- 2,000 a year, for the right front arm of a folding cargo drone.
- Datum: the side beam's outer face, midway between its screw holes; x outward, y rearward, z down.
- The beam is 70 mm high and ends at y = -25. It has M8 holes at y ±16, z ±24, a 10 mm dowel hole at y = -12 and a dowel slot at y = 70.
- The arm's end face is centred at x = 125, y = -158; the arm points 37 degrees forward of x.
- Its 12 mm upright pin runs in flanged 14 mm bushes, in the plane of that face and 45 mm off the axis on the rear side, in a fork 36.2 mm high. The fork's ears reach 13.6 mm behind the pin.
- A lock cam of 9 mm radius pulls toward the arm, 20 mm behind the face and 42.5 mm off the axis on the front side. A 4 x 27 mm sensor watches its handle.
- A satellite antenna's collar, 57 mm inside, sits 94 mm behind the face. Its lead enters from above at 110 mm.
- A 20 mm cable bundle, with the arm's 52 V supply in it, passes through and slides as the arm folds.
- Peak lift: 810 N, 700 mm beyond the face.

This hinge stands 125 mm out from the beam, so the piece is mostly a bracket. I make it a hollow round stub, 57 mm outside and 48 inside: the cables run through it, and the antenna's collar clamps straight onto it. Sharp mouths could chafe through the supply cables as these slide, so I round both of the bore's mouths to 2 mm. On the beam's side the pad stands up to 6 mm past the inner mouth; I cut it back 2 mm from the bore there, and have its edge broken by hand.

At the beam's face the lever is 700 + 156 = 856 mm, so peak lift gives 693 N m. Over a section modulus of 9,040 mm3 that is 77 MPa. The antenna lead's 12 mm hole lies on top, where bending is greatest, and roughly triples the stress there to 220 MPa. That calls for 7075-T6, which yields near 500 MPa. I forge it with 3 degrees of draft, then machine the mating faces and bores.

A level web, 12 mm thick, ties the pad to the stub's flank. The pad's tail reaches the second dowel, which takes up to 810 x 567 / 82 = 5.6 kN if the screws slip. The hinge eye is 34 mm high between its bush flanges, and a horn in front cradles the cam. The eye's forged skin is 36 mm high, which would leave 0.1 mm a side in the fork, less than a forging varies. So I machine the eye's cheeks past the ears' 13.6 mm: to 16 mm behind the pin, and toward the stub until their rounded edge rises to the skin's height 14.6 mm from the pin. The ears then have 1.1 mm a side, and 0.7 mm at that rounded edge.

CAD program (CadQuery, mm):

```python
"""Front right corner."""

import math
import cadquery as cq

ROTOR_XY = 824  # each rotor shaft from the middle, in x and in y
SWEEP = 37  # the arm's angle from the x axis
ARM_L = 700  # hinge face to rotor shaft
BEAM_OUT = 140
BEAM_H = 70
CROSS_Y = 245
FRAME_SCREWS = [(y, z) for y in (-16, 16) for z in (-24, 24)]  # M8, into each end of a crossbeam
PAD_T, PAD_END, PAD_SPOT = 10, 28, 16  # the corner's pad: thickness under the screws, reach toward the middle of the frame, spot faces
DOWELS = (-12, 70)
DOWEL_D = 10
DOWEL_IN = 10
PAD_TAIL = (81, 13)
SLEEVE_R = 28.5
STUB_BORE = 48
MOUTH_R = 2  # rounds the bore's mouths, over which the supply cables slide
HEAD_Y, HEAD_Z = 31.5, 29.9  # half sizes of the blocks that meet at the hinge face
PIN_Y = 45
KNUCKLE_R = 14.5
KNUCKLE_Z = 17
BUSH_D = 14
LOCK_Y = -43
CAM_PIVOT = (-23, LOCK_Y)
CAM_R = 9
CAM_THROW = 3
CAM_PAST = 10
SEAT_FLAT = 1.5
SEAT_FLANK = 28
HORN_BACK = -14
HORN_END = -49.6
HORN_Z = 20
SWITCH_X = -5.5
SWITCH_D = 4
SWITCH_L = 27
ANTENNA_X = -110
STUB_L = 172
FORGE_DRAFT, FORGE_STOCK = 3, 3
CHEEK_CUT, CHEEK_X = 8, -16  # the cheeks reach past the fork's ears
SCREW_CLEAR = 9


def sin(a):
    return math.sin(math.radians(a))


def cos(a):
    return math.cos(math.radians(a))


def tan(a):
    return math.tan(math.radians(a))


def forged(profile, height):
    """A sketch extruded both ways from the parting plane, narrowing by the forging draft."""
    return cq.Workplane().placeSketch(profile).extrude(height, taper=FORGE_DRAFT).mirror("XY", union=True)


def rectangle(x0, x1, y0, y1, r, corners=None):
    """A rectangle between two x and two y, with the selected corners rounded."""
    return (
        cq.Sketch()
        .push([((x0 + x1) / 2, (y0 + y1) / 2)])
        .rect(x1 - x0, y1 - y0)
        .reset()
        .vertices(corners)
        .fillet(r)
    )


def knuckle():
    """A hinge eye, with a gusset that runs back to the arm along -x."""
    start = (KNUCKLE_R * sin(11), PIN_Y - KNUCKLE_R * cos(11))
    leave = (-KNUCKLE_R * sin(36), PIN_Y + KNUCKLE_R * cos(36))
    foot = (leave[0] - (leave[1] - 20) / tan(36), 20)
    return (
        cq.Workplane()
        .moveTo(*start)
        .threePointArc((KNUCKLE_R, PIN_Y), leave)
        .lineTo(*foot)
        .lineTo(foot[0], 10)
        .lineTo(start[0], 10)
        .close()
        .extrude(KNUCKLE_Z + 1, taper=FORGE_DRAFT)
        .mirror("XY", union=True)
    )


def cam_seat():
    """A hollow of the cam's own radius, about the shut cam's centre, whose outer flank runs out straight."""
    centre = (CAM_PIVOT[0] + CAM_THROW * cos(CAM_PAST), LOCK_Y + CAM_THROW * sin(CAM_PAST), 0)
    flank = (CAM_R * cos(SEAT_FLANK), -CAM_R * sin(SEAT_FLANK))
    out = (flank[0] - CAM_R * sin(SEAT_FLANK), flank[1] - CAM_R * cos(SEAT_FLANK))
    return (
        cq.Workplane("XY", origin=centre)
        .moveTo(0, SEAT_FLAT + CAM_R)
        .threePointArc((CAM_R * cos(45), SEAT_FLAT + CAM_R * sin(45)), (CAM_R, SEAT_FLAT))
        .lineTo(CAM_R, 0)
        .threePointArc((CAM_R * cos(SEAT_FLANK / 2), -CAM_R * sin(SEAT_FLANK / 2)), flank)
        .lineTo(*out)
        .lineTo(0, out[1])
        .close()
        .extrude(HORN_Z + 2, both=True)
    )


# The hinge face as seen from the middle of the corner's pad: x outward, y toward the middle of the frame
hinge = cq.Location(
    (ROTOR_XY - BEAM_OUT - ARM_L * cos(SWEEP), CROSS_Y - ROTOR_XY + ARM_L * sin(SWEEP), 0), (0, 0, 1), -SWEEP
)

# Forging, hinge side
sleeve = (
    cq.Workplane()
    .polyline([(-STUB_L - 2, 0), (-STUB_L, SLEEVE_R), (-2, SLEEVE_R), (-2, 0)])
    .close()
    .revolve(360, (0, 0, 0), (1, 0, 0))
    .edges("%CIRCLE")
    .edges("<X")
    .fillet(2)
)
head = forged(rectangle(-28, FORGE_STOCK, -HEAD_Y, HEAD_Y, 5, "<X"), HEAD_Z)
horn = forged(rectangle(HORN_BACK, 2, HORN_END, -25, 3, "<Y"), HORN_Z)
arm_side = sleeve.union(head).union(knuckle()).union(horn)

# Forging, frame side
pad = forged(rectangle(-FORGE_STOCK, PAD_T + 3, -64, PAD_END, 4), BEAM_H / 2 - 0.5)
tail = forged(rectangle(0.5 - FORGE_STOCK, PAD_T - 0.5, 0, PAD_TAIL[0], 4), PAD_TAIL[1])
web_points = [(6, PAD_END - 4), (6, -50), (54, -76), (PAD_T + 4, PAD_END - 4)]
web_wire = cq.Wire.makePolygon([cq.Vector(x, y, 0) for x, y in web_points], close=True)
web = forged(cq.Sketch().face(web_wire).reset().vertices(">XY").fillet(3), 6)

corner = pad.union(tail).union(web).union(arm_side.val().moved(hinge))

# the cables' bore; beside its inner mouth it also cuts the pad back
foot, bore, rim = -STUB_L - 0.3, STUB_BORE / 2, STUB_BORE / 2 + MOUTH_R + 0.1
cable_bore = (
    cq.Workplane()
    .moveTo(foot - 8, 0)
    .lineTo(foot - 8, rim)
    .lineTo(foot, rim)
    .lineTo(foot, bore + MOUTH_R)
    .tangentArcPoint((MOUTH_R, -MOUTH_R))
    .lineTo(0.1 - MOUTH_R, bore)
    .tangentArcPoint((MOUTH_R, MOUTH_R))
    .lineTo(0.1, rim)
    .lineTo(5, rim)
    .lineTo(5, 0)
    .close()
    .revolve(360, (0, 0, 0), (1, 0, 0))
)
hinge_face = cq.Workplane().box(20, 100, 100).translate((10, HEAD_Y - 50, 0))
# seats of the bushes' flanges
cheeks = (
    cq.Workplane("YZ", origin=(CHEEK_X, 0, 0))
    .pushPoints([(HEAD_Y + 17.5, s * (KNUCKLE_Z + CHEEK_CUT / 2)) for s in (-1, 1)])
    .slot2D(40, CHEEK_CUT)
    .extrude(20 - CHEEK_X)
)
pin_hole = cq.Workplane().center(0, PIN_Y).circle(BUSH_D / 2).extrude(KNUCKLE_Z + 1, both=True)
switch_hole = (
    cq.Workplane("XZ", origin=(SWITCH_X, HORN_END - 1, 0)).circle((SWITCH_D + 0.1) / 2).extrude(-(SWITCH_L + 2))
)
antenna_hole = cq.Workplane("XY", origin=(ANTENNA_X, 0, -SLEEVE_R - 1)).circle(6).extrude(10)

for tool in (cable_bore, hinge_face, cheeks, cam_seat(), pin_hole, switch_hole, antenna_hole):
    for solid in tool.solids().vals():
        corner = corner.cut(cq.Workplane(obj=solid.moved(hinge)))

# the face that lies on the beam
corner = corner.cut(cq.Workplane().box(5, 120, 100).translate((-2.5, 60 - PAD_END, 0)))

# frame screws and their spot faces
corner = corner.cut(
    cq.Workplane("YZ", origin=(-5, 0, 0)).pushPoints(FRAME_SCREWS).circle(SCREW_CLEAR / 2).extrude(25)
)
corner = corner.cut(
    cq.Workplane("YZ", origin=(PAD_T, 0, 0)).pushPoints(FRAME_SCREWS).circle(PAD_SPOT / 2).extrude(40 - PAD_T)
)

# reamed dowel holes
drill_r, depth = (DOWEL_D - 0.2) / 2, DOWEL_IN + 1
dowel_hole = (
    cq.Workplane()
    .polyline([(-1, 0), (-1, DOWEL_D / 2), (depth, DOWEL_D / 2), (depth, drill_r), (depth + 0.6 * drill_r, 0)])
    .close()
    .revolve(360, (0, 0, 0), (1, 0, 0))
)
for y in DOWELS:
    corner = corner.cut(dowel_hole.translate((0, y, 0)))

result = corner
```
